Upper half of a power chair's joystick housing, used in rain; 200 a year. The lower half exists.

From its rear wall forward, and up from its flat joint:
- the housing is 72 mm wide; the joint is flat to 139 mm, then climbs to a tip at 201 mm forward, 78 mm up;
- four screw posts end level with the joint, at 14 and 120 mm, 26 mm off the middle, for 2.9 mm tapping screws from below;
- two more such screws enter near the tip, at 206 mm and 62 mm up, 26.5 mm off the middle, pointing back and 28 degrees upward;
- foam tape 1.5 mm thick lies on the joint, to be squeezed to 1 mm; behind it a lip stands 4 mm up, 2.8 mm in from the outside.

It carries a joystick (32 mm thread, 22 mm deep) at 32 mm, a 12 mm stop button at 90 mm, and a display with a 56 × 44 mm body, tilted to the rider. The circuit board is 11 mm below the joint.

Openings on two faces and screw bosses in two directions would make a complicated mould for 200 a year, so I sinter it in nylon.

The wall is 2.5 mm, which leaves 0.3 mm to the lower half's lip. The edge stops 1 mm short of the joint all along. Four 7 mm bosses go on down to the joint itself and stand on the lower posts. They set the tape's squeeze at 1 mm, however hard the screws are turned. Two more bosses hold the tip down, where the long slope would otherwise gape.

The flat top is 17 mm above the joint. The joystick's body then ends 6 mm over the board, which leaves a way for its lead. Joystick and stop button have plain 32.5 and 12.5 mm holes and are held by nuts.

In front the top rises at 47 degrees, so that this face looks at the rider. The display drops into a 56.5 × 44.5 mm window there, and its frame is glued on.

The window and both round holes are 0.5 mm larger than the display's body and the threads. Sintered openings can come out 0.3 mm tight, so that without this play the parts wouldn't go in; with it, at least 0.2 mm is left.

The part in FreeCAD (millimetres):

```python
"""Pod top. X runs to the rear, Y up and Z across from the middle; the rear wall is at X = -68 and the flat joint at Y = 221."""

import math
import FreeCAD as App
import Part
from FreeCAD import Vector

STICK_S = -100
POD_W = 72


def polar(r, angle, about=(0, 0)):
    return about[0] + r * math.cos(math.radians(angle)), about[1] + r * math.sin(math.radians(angle))


def heading(a, b):
    return math.degrees(math.atan2(b[1] - a[1], b[0] - a[0]))


def outline(corners, z):
    """A closed outline at height z; the third number rounds each corner."""
    points = [Vector(x, y, z) for x, y, r in corners]
    arcs = []
    for k, (x, y, r) in enumerate(corners):
        p = points[k]
        back = (points[k - 1] - p).normalize()
        ahead = (points[(k + 1) % len(points)] - p).normalize()
        half = back.getAngle(ahead) / 2
        length = r / math.tan(half)
        middle = p + (back + ahead).normalize() * (r / math.sin(half) - r)
        arcs.append((p + back * length, middle, p + ahead * length))
    edges = []
    for k, (start, middle, end) in enumerate(arcs):
        edges.append(Part.Arc(start, middle, end).toShape())
        edges.append(Part.LineSegment(end, arcs[(k + 1) % len(arcs)][0]).toShape())
    return Part.Wire(edges)


def panel(x0, x1, y0, y1, r, z):
    return outline([(x0, y0, r), (x1, y0, r), (x1, y1, r), (x0, y1, r)], z)


def drafted(corners, z, less):
    """A rounded outline at height z, drawn in by less."""
    out = []
    for k, (x, y, r) in enumerate(corners):
        before, after = heading(corners[k - 1], (x, y)), heading((x, y), corners[(k + 1) % len(corners)])
        turn = (after - before + 180) % 360 - 180
        px, py = polar(less / math.cos(math.radians(turn / 2)), before + turn / 2 + 90, (x, y))
        out.append((px, py, max(r - math.copysign(less, turn), 0.6)))
    return outline(out, z)


STICK_POD_T = 198
STOP_S = -158
POD_SIDE = [(-68, STICK_POD_T, 5), (-68, 238, 5), (-196, 238, 22), (-258, 304, 4), (-280, 294, 4), (-228, STICK_POD_T, 45)]
POD_SEAM = [(-60, 221), (-207, 221), (-272, 303)]
POD_WALL = 2.5
POD_GAP = 1
POD_PLAY = 0.5  # of display, joystick and stop button in their openings, which can come out 0.3 tight when sintered
POD_BOSSES = [(s, k * 26) for s in (-82, -188) for k in (-1, 1)]
TIP_SCREWS = [(-42, -26.5), (-42, 26.5)]  # in the front face


def pod_face(a, b):
    """A placement on the pod's face from corner a to corner b: X along it, Z outward."""
    (x0, y0, _), (x1, y1, _) = POD_SIDE[a], POD_SIDE[b]
    x_dir = Vector(x1 - x0, y1 - y0, 0).normalize()
    z_dir = Vector(y1 - y0, x0 - x1, 0).normalize()
    return App.Placement(Vector((x0 + x1) / 2, (y0 + y1) / 2, 0), App.Rotation(x_dir, Vector(0, 0, 1), z_dir, "ZXY"))


def stick_pod_form(wall):
    rows = [(-POD_W / 2 + wall, 6 + wall * 0.4), (-POD_W / 2 + 6 + wall * 0.4, wall), (POD_W / 2 - 6 - wall * 0.4, wall), (POD_W / 2 - wall, 6 + wall * 0.4)]
    return Part.makeLoft([drafted(POD_SIDE, z, less) for z, less in rows], True, True)


def under_seam(up):
    """All that lies below the seam, when this is moved up by so much."""
    a, b, c = POD_SEAM
    slope = heading(b, c)
    top = polar(up, slope - 90, c)
    corners = [(a[0], a[1] + up), polar(up / math.cos(math.radians(90 - slope / 2)), slope / 2, b), top, (-300, top[1]), (-300, 180), (a[0], 180)]
    points = [Vector(x, y, -POD_W) for x, y in corners]
    return Part.Face(Part.makePolygon(points + points[:1])).extrude(Vector(0, 0, 2 * POD_W))


def tip_rods(d, z0, z1):
    """Rods on the axes of the tip screws, from z0 to z1 off the front face."""
    rods = [Part.makeCylinder(d / 2, z1 - z0, Vector(x, y, z0)) for x, y in TIP_SCREWS]
    return Part.makeCompound(rods).transformed(pod_face(4, 5).toMatrix())


def tip_bosses():
    return tip_rods(7, -25.5, -6).cut(under_seam(0))


def make_pod_top():
    """Its bosses stand on the base's, and so set the gasket's squeeze."""
    seam, top = POD_SEAM[0][1], POD_SIDE[1][1]
    up, down = Vector(0, 1, 0), Vector(0, -1, 0)
    p = stick_pod_form(0).cut(stick_pod_form(POD_WALL))
    p = p.cut(under_seam(POD_GAP))
    p = p.fuse(tip_bosses())
    p = p.cut(tip_rods(2.2, -24.8, -6))
    p = p.fuse([Part.makeCylinder(7 / 2, top - seam - 2, Vector(s, seam, x), up) for s, x in POD_BOSSES])
    p = p.cut([Part.makeCylinder(2.2 / 2, 11, Vector(s, seam, x), up) for s, x in POD_BOSSES])
    p = p.cut(Part.makeCylinder((32 + POD_PLAY) / 2, 3, Vector(STICK_S, top, 0), down))
    display = Part.Face(panel(-22 - POD_PLAY / 2, 34 + POD_PLAY / 2, -22 - POD_PLAY / 2, 22 + POD_PLAY / 2, 2, -3)).extrude(Vector(0, 0, 4))
    p = p.cut(display.transformed(pod_face(2, 3).toMatrix()))
    p = p.cut(Part.makeCylinder((12 + POD_PLAY) / 2, 3, Vector(STOP_S, top, 0), down))
    return p.removeSplitter()


result = make_pod_top()
Part.show(result)
```
